Two of these pieces, 120 a year, brace the upright of a robot's elbow against its platform, one along each edge; together they take an estimated 23 N m that bends the upright toward or away from the platform. From the corner where the platform's top meets the upright's face, the platform runs out 106 mm, with M4 clearance holes at 30 and 69 mm, and the upright has M4 clearance holes at 24 and 64 mm height; a 10 mm stop pin sits on the outer side, 18 mm out and 51 mm up, and takes 560 N downward and 470 N inward at its tip, 9.5 mm off the surface. The next link swings past overhead and comes down to 38 mm at 55 mm out and to 58 mm at 27 mm out, and the piece must stay under it.

A full triangle would run into the swinging link, so the free edge is a hollow arc of about 131 mm radius. It falls from 88 mm high at the upright to 5 mm at the toe. At 55 mm out the rib is 27 mm high and at 27 mm out it is 54 mm, both under the link.

Each rib takes half of the 23 N m. On its two upright screws, 40 mm apart, that is 11.5 / 0.04 = 290 N, which M4 threads in aluminium carry easily. I mill it from 6061, 10 mm thick, so the M4 threads in its edges keep 3 mm on each side.

The stop pin's M4 thread goes right through, with almost 9 mm from its centre to the arc. The same rib therefore serves both edges, with the pin on either face. A second M4 thread goes through near the lower corner.

The part in build123d (millimetres):

```python
"""Elbow rib. The corner where the platform's top meets the upright's face lies at x = 55, z = 12; the platform runs out toward -x, and z points up."""

import math
from dataclasses import dataclass, replace
from functools import cache
from build123d import *

J3_TO_J4 = 140
SPIGOT_PLAY = 0.08
MILLED_PLAY = 0.15
LARGEST_BORED = 100
FIT_SHARE = 0.0004
HEAD_SINK = 0.4
DRILL_POINT = 140
PITCH = {3: 0.5, 4: 0.7, 5: 0.8, 6: 1, 8: 1.25}
TAP_DRILL = {3: 2.5, 4: 3.3, 5: 4.2, 6: 5, 8: 6.8}
CLEARANCE = {3: 3.4, 4: 4.5, 5: 5.5, 6: 6.6, 8: 9}
WASHER = {4: (9, 0.8), 5: (10, 1)}  # captive under the heads that bear on slots
STOCK_LENGTHS = (6, 8, 10, 12, 14, 16, 20, 25, 30, 35, 40, 45, 50)
TOP = (Align.CENTER, Align.CENTER, Align.MAX)
RUN_RISE = 6.5


@dataclass(frozen=True)
class Belt:
    """An HTD belt profile."""
    pitch: float
    width: float
    cord: float  # from the pulley's rim to the pitch line
    back: float
    tooth_r: float
    tooth_h: float
    flange: float
    hub: float
    set_screw: int

    def pitch_d(self, teeth):
        return teeth * self.pitch / math.pi

    def rim_d(self, teeth):
        return self.pitch_d(teeth) - 2 * self.cord

    @property
    def pulley_w(self):
        return self.width + 1 + 2 * self.flange


HTD3 = Belt(pitch=3, width=9, cord=0.38, back=1.2, tooth_r=0.9, tooth_h=1.2, flange=1, hub=6, set_screw=3)
FLANGE_RISE = 2


@dataclass(frozen=True)
class Motor:
    """An AC servo motor with its encoder and brake; the flange face is z = 0, the sockets face +x."""
    name: str
    watts: int
    amps: float
    frame: float
    length: float
    brake: bool
    grams: int
    pilot: float = 30
    bolt_circle: float = 46
    thread: int = 4
    flange_t: float = 5
    flat: float = 26
    shaft_d: float = 8
    shaft_l: float = 25
    plate_t: float = 5
    pulley_teeth: int = 24
    plug_back: float = 34
    towers: tuple = ()  # raised sockets: distance behind the flange, length, height

    rotor_d = property(lambda m: m.frame / 2)
    rotor_end = property(lambda m: m.length - ENCODER_CAP - 0.6 * m.frame * m.brake - 6)
    rotor_grams = property(lambda m: 0.00785 * math.pi / 4 * (m.rotor_d**2 * (m.rotor_end - ROTOR_START) + m.shaft_d**2 * (m.shaft_l + m.length - m.rotor_end)))

    @property
    def torque(self):
        return self.watts / (3000 * math.pi / 30)


ARM_MOTOR = Motor("Upper arm motor", 100, 1.1, 40, 100, True, 700)
ELBOW_MOTOR = Motor("Elbow motor", 150, 1.1, 40, 118, True, 800, plug_back=101)
ENCODER_CAP = 18
ROTOR_START = 10
TENSION_TRAVEL = 2.5


@dataclass(frozen=True)
class MotorPlate:
    """A plate that a spring scale pulls along its x to tension the belt."""
    name: str
    length: float
    width: float
    slots_x: tuple
    slots_y: float
    thread: int
    slotted: bool = True


@dataclass(frozen=True)
class Joint:
    """A cartridge round a hat-type strain wave unit. Its output face is z = 0, its pulley lies toward -z, its zero marks face +x."""
    name: str
    housing_d: float
    flange_d: float
    length: float  # output face to mounting face
    size: int  # from here on
    ring: tuple  # outside, bolt circle, height, holes
    spline: tuple  # outside, bolt circle, height above the ring, holes
    bare: int  # the direction in which ribs or the cable slot leave no room for the link's screws
    thread: int
    grams: int
    rating: tuple  # the reducer's rated and peak torque
    web: float
    floor: float
    sink: float
    spigot_d: float
    pilot_d: float
    pilot_h: float
    bearing: str
    bore: float
    guard_bearing: str  # in the pulley; it carries the guard tube's far end
    belt: Belt
    belt_length: int
    belt_z: float
    teeth: int
    motor: Motor
    guard_out: float = 0.5  # how far the guard tube stands out of the pulley
    ring_room: float = 0  # more play in the housing, for the wider H6 of a large ring

    number = property(lambda j: int(j.name[1]))
    guard_d = property(lambda j: BEARINGS[j.guard_bearing][0])
    guard_wall = property(lambda j: 1.5 if j.guard_d > 20 else 1)
    shaft_d = property(lambda j: BEARINGS[j.bearing][0])
    bearing_d = property(lambda j: BEARINGS[j.bearing][1])
    seat_d = property(lambda j: j.bearing_d - SEAT_GRIP[j.bearing])
    spigot_play = property(lambda j: SPIGOT_PLAY if j.spigot_d <= LARGEST_BORED else MILLED_PLAY)
    fit_room = property(lambda j: round(j.ring[0] * FIT_SHARE, 2))  # more play on the larger links' pilots
    bearing_w = property(lambda j: BEARINGS[j.bearing][2])
    seal_d = property(lambda j: SEALS[j.shaft_d][0])
    seal_w = property(lambda j: SEALS[j.shaft_d][1])
    cup_d = property(lambda j: round(j.size * 2.54, 1))
    ring_top = property(lambda j: -j.web - j.spline[2])
    ring_seat = property(lambda j: j.ring_top - j.ring[2])
    flange_t = property(lambda j: -j.ring_top - j.thread - 1)
    housing_top = property(lambda j: -j.flange_t - 1)
    is_drum = property(lambda j: j.length + j.ring_seat > j.floor)
    oring_bore = property(lambda j: j.ring[1] - j.thread - 6)
    face_oring_bore = property(lambda j: math.floor(j.spline[1] - CLEARANCE[j.thread] - 1.6) - 2 * FACE_ORING_CORD)
    front_seat = property(lambda j: -FRONT_BEARING_Z - j.bearing_w)
    rear_top = property(lambda j: j.floor - j.length - ORING_ROOM)
    rear_seat = property(lambda j: j.rear_top - j.bearing_w)
    housing_end = property(lambda j: j.rear_seat - SEAL_GAP - j.seal_w)
    boss_d = property(lambda j: j.bearing_d + 5)
    wave_top = property(lambda j: -j.web - 2)
    wave_seat = property(lambda j: j.wave_top - j.spline[2] / 2)
    hub_top = property(lambda j: j.belt_z + j.belt.pulley_w / 2 + j.belt.hub)
    pulley_end = property(lambda j: j.belt_z - j.belt.pulley_w / 2)
    shaft_end = property(lambda j: j.pulley_end + BEARINGS[j.guard_bearing][2] + PULLEY_WEB + 0.2)
    guard_end = property(lambda j: j.pulley_end - j.guard_out)
    guard_length = property(lambda j: j.pilot_h - j.guard_end)
    pulley_bore = property(lambda j: j.shaft_d - 1)
    passage_d = property(lambda j: max(round(j.belt.rim_d(j.teeth)) + 2 * FLANGE_RISE, j.boss_d) + 2)
    belt_ratio = property(lambda j: j.teeth / j.motor.pulley_teeth)

    @property
    def centres(self):
        """The motor's distance from the axis, from the stock belt's length."""
        large, small = self.belt.pitch_d(self.teeth), self.belt.pitch_d(self.motor.pulley_teeth)
        straight = self.belt_length - math.pi * (large + small) / 2
        return round((straight + math.sqrt(straight**2 - 2 * (large - small) ** 2)) / 4, 1)


BEARINGS = {"6701": (12, 18, 4), "6704": (20, 27, 4), "6705": (25, 32, 4), "6803": (17, 26, 5), "6804": (20, 32, 7), "6805": (25, 37, 7), "6806": (30, 42, 7), "6807": (35, 47, 7)}
SEAT_GRIP = {"6803": 0.01, "6804": 0.01, "6805": 0.015, "6806": 0.02, "6807": 0.02}
SEALS = {16: (30, 7), 17: (23, 3), 20: (28, 4), 25: (33, 4), 30: (37, 4), 35: (42, 4)}
ORING_ROOM = 1.15
SEAL_GAP = 0.85
FACE_ORING_CORD = 1
FRONT_BEARING_Z = 2
PULLEY_WEB = 0.8
J3 = Joint("J3", housing_d=104, flange_d=88, length=51, size=20, ring=(90, 84, 18, 12), spline=(70, 62, 15, 16), bare=0, thread=3, grams=810, rating=(52, 107),
           web=9, floor=9, sink=6, spigot_d=98, pilot_d=50, pilot_h=6, bearing="6806", bore=22, guard_bearing="6704",
           belt=HTD3, belt_length=357, belt_z=-68.5, teeth=44, motor=ARM_MOTOR)
J4 = Joint("J4", housing_d=86, flange_d=86, length=90, size=17, ring=(80, 74, 18, 12), spline=(60, 54, 14, 16), bare=90, thread=3, grams=570, rating=(31, 70),
           web=9, floor=13, sink=3, spigot_d=82, pilot_d=44, pilot_h=4, bearing="6805", bore=21, guard_bearing="6704",
           belt=HTD3, belt_length=252, belt_z=-107.5, teeth=36, motor=ELBOW_MOTOR, guard_out=9)
SMALL_MOTOR_PLATE = MotorPlate("Small motor plate", 50, 62, (-12, 12), 26, 4)


@dataclass(frozen=True)
class Stop:
    """A hard stop: a sleeve on a cap screw."""
    name: str
    d: float
    height: float
    thread: int


ARM_POST = Stop("J3 stop post", 14, 30, 5)
ELBOW_PIN = Stop("J4 stop pin", 10, 10, 4)
J3_DOG_AT = (50, 46)


@dataclass(frozen=True)
class Fork:
    """A link that stands on a roll joint and carries a pitch joint: platform, upright, two ribs and a cover. Its origin is the roll joint's output."""
    name: str
    roll: Joint
    pitch: Joint
    height: float
    half: float
    left: float
    platform_t: float
    inner: float  # x of the upright's two faces
    outer: float
    rib_t: float
    rib_arc: tuple  # toe, a point on the way, top
    cover_face: float
    cover_bevel: tuple  # along x, across
    mark: tuple  # the way that the pitch joint's zero marks face
    dog: Stop
    dog_at: tuple
    plate: MotorPlate  # from here to the earth screw
    thread: int
    screws_y: tuple
    dowel_y: float
    rib_thread: int
    rib_screws_x: tuple
    rib_screws_z: tuple
    cover_screws: tuple  # y, z
    hood_screw: tuple  # y, z
    row_z: float  # where the couplers lie on the hood
    bight_x: float  # how far the cables' slack hangs out in the cover
    earth_y: float
    pin: Stop = None
    pin_at: tuple = ()
    side_hole: tuple = ()
    slotted_cover: bool = False
    crown_rise: float = 0

    run_z = property(lambda f: f.platform_t + RUN_RISE)
    crown_z = property(lambda f: f.height + f.crown_rise)
    output_x = property(lambda f: f.inner + f.pitch.sink - f.pitch.length)
    middle_x = property(lambda f: (f.inner + f.outer) / 2)
    rib_y = property(lambda f: f.half - f.rib_t / 2)
    motor_z = property(lambda f: f.height - f.pitch.centres)
    motor_x = property(lambda f: f.outer - f.pitch.motor.plate_t)
    pocket_l = property(lambda f: f.plate.length + 2 * TENSION_TRAVEL + 1)
    deck_under = property(lambda f: f.output_x - f.pitch.guard_end - 1)
    deck = property(lambda f: f.deck_under + HOOD_WALL)


ELBOW = Fork("Elbow", J3, J4, J3_TO_J4, half=53, left=-51, platform_t=12, inner=55, outer=68, rib_t=10, rib_arc=(17, (-4, 36), (47, 100)),
             cover_face=107, cover_bevel=(12, 6), mark=(0, -1, 0), dog=ARM_POST, dog_at=J3_DOG_AT,
             plate=SMALL_MOTOR_PLATE, thread=5, screws_y=(20, 43), dowel_y=29, rib_thread=4, rib_screws_x=(-14, 25), rib_screws_z=(36, 76),
             cover_screws=((-36, 24), (36, 24), (-36, 97), (36, 97)), hood_screw=(25, 96), row_z=68, bight_x=101, earth_y=-33,
             pin=ELBOW_PIN, pin_at=(37, 63), side_hole=(49, 22))
HOOD_WALL = 1.6
SIDE_HOLE_THREAD = 4
UP = (0, 0, 1)
DOWN = (0, 0, -1)
RIGHT = (1, 0, 0)
BACK = (0, 1, 0)
FRONT = (0, -1, 0)


def seat(origin, z_dir=UP, x_dir=None):
    return Plane(origin, x_dir=x_dir or (BACK if z_dir[0] else RIGHT), z_dir=z_dir).location


def both(*values):
    return [side * v for v in values for side in (-1, 1)]


@dataclass
class Screws:
    """Like screws: their thread, the places that their heads bear on (z points to the head), and the thickness that they clamp."""
    d: int
    spots: list
    grip: float
    kind: str = "ISO4762"
    bite: float = 1.5

    washer_t = property(lambda s: WASHER[s.d][1] if s.kind == "ISO10644" else 0)
    length = property(lambda s: next(n for n in STOCK_LENGTHS if n >= s.washer_t + s.grip + s.bite * s.d - 0.01))
    tap_depth = property(lambda s: math.ceil(2 * (s.length - s.washer_t - s.grip + 1.5 * PITCH[s.d])) / 2)
    name = property(lambda s: f"{dict(ISO4762='Cap', ISO7380='Button', ISO10644='Washer')[s.kind]} screw M{s.d}x{s.length}")

    def at(self, place):
        return replace(self, spots=[place * spot for spot in self.spots])


def screws(d, points, way, grip, **more):
    """Heads on the face at these points."""
    return Screws(d, [seat(p, way) for p in points], grip, **more)


def sunk_screws(d, points, way, through, **more):
    """Heads counterbored into the face at these points."""
    depth = d + HEAD_SINK
    return Screws(d, [seat(p, way) * Location((0, 0, -depth)) for p in points], through - depth, **more)


def stop_screw(stop, point, way):
    return sunk_screws(stop.thread, [Vector(point) + Vector(way) * stop.height], way, stop.height)


def rib_foot_screws(f):
    return sunk_screws(f.rib_thread, [(x, y, 0) for x in f.rib_screws_x for y in both(f.rib_y)], DOWN, f.platform_t)


def rib_back_screws(f):
    return sunk_screws(f.rib_thread, [(f.outer, y, z) for z in f.rib_screws_z for y in both(f.rib_y)], RIGHT, f.outer - f.inner)


def pin_point(f, way):
    return f.pin_at[0], way[1] * f.half, f.pin_at[1]


def blind_holes(spots, d, depth, drill_d, drill_depth):
    with Locations(*spots):
        Cylinder(d / 2, depth, align=TOP, mode=Mode.SUBTRACT)
        Cylinder(drill_d / 2, drill_depth, align=TOP, mode=Mode.SUBTRACT)
        with Locations((0, 0, -drill_depth)):
            Cone(0, drill_d / 2, drill_d / 2 / math.tan(math.radians(DRILL_POINT / 2)), align=TOP, mode=Mode.SUBTRACT)


def tapped_holes(pattern, through=None):
    """The threads that a pattern's screws go into: blind, or through that thickness."""
    mouths = [spot * Location((0, 0, -pattern.grip)) for spot in pattern.spots]
    if through:
        with Locations(*mouths):
            Cylinder(pattern.d / 2, through, align=TOP, mode=Mode.SUBTRACT)
    else:
        blind_holes(mouths, pattern.d, pattern.tap_depth, TAP_DRILL[pattern.d], pattern.tap_depth + math.ceil(4 * PITCH[pattern.d]) / 2)


def y_plane(y):
    """Drawn in x and z, extruded toward -y."""
    return Plane.XZ.offset(-y)


def fork_rib(f):
    """The front rib; the back one is the same."""
    toe, way, top = f.rib_arc
    with BuildPart() as part:
        with BuildSketch(y_plane(f.rib_t - f.half)):
            with BuildLine():
                Polyline((f.left, toe), (f.left, f.platform_t), (f.inner, f.platform_t), (f.inner, top[1]), top)
                ThreePointArc(top, way, (f.left, toe))
            make_face()
        extrude(amount=f.rib_t)
        tapped_holes(rib_foot_screws(f))
        tapped_holes(rib_back_screws(f))
        if f.pin:
            tapped_holes(stop_screw(f.pin, pin_point(f, FRONT), FRONT), through=f.rib_t)
            tapped_holes(screws(SIDE_HOLE_THREAD, [(f.side_hole[0], -f.half, f.side_hole[1])], FRONT, 0), through=f.rib_t)
    return part.part


@cache
def make_elbow_rib():
    return fork_rib(ELBOW)


result = make_elbow_rib()
```
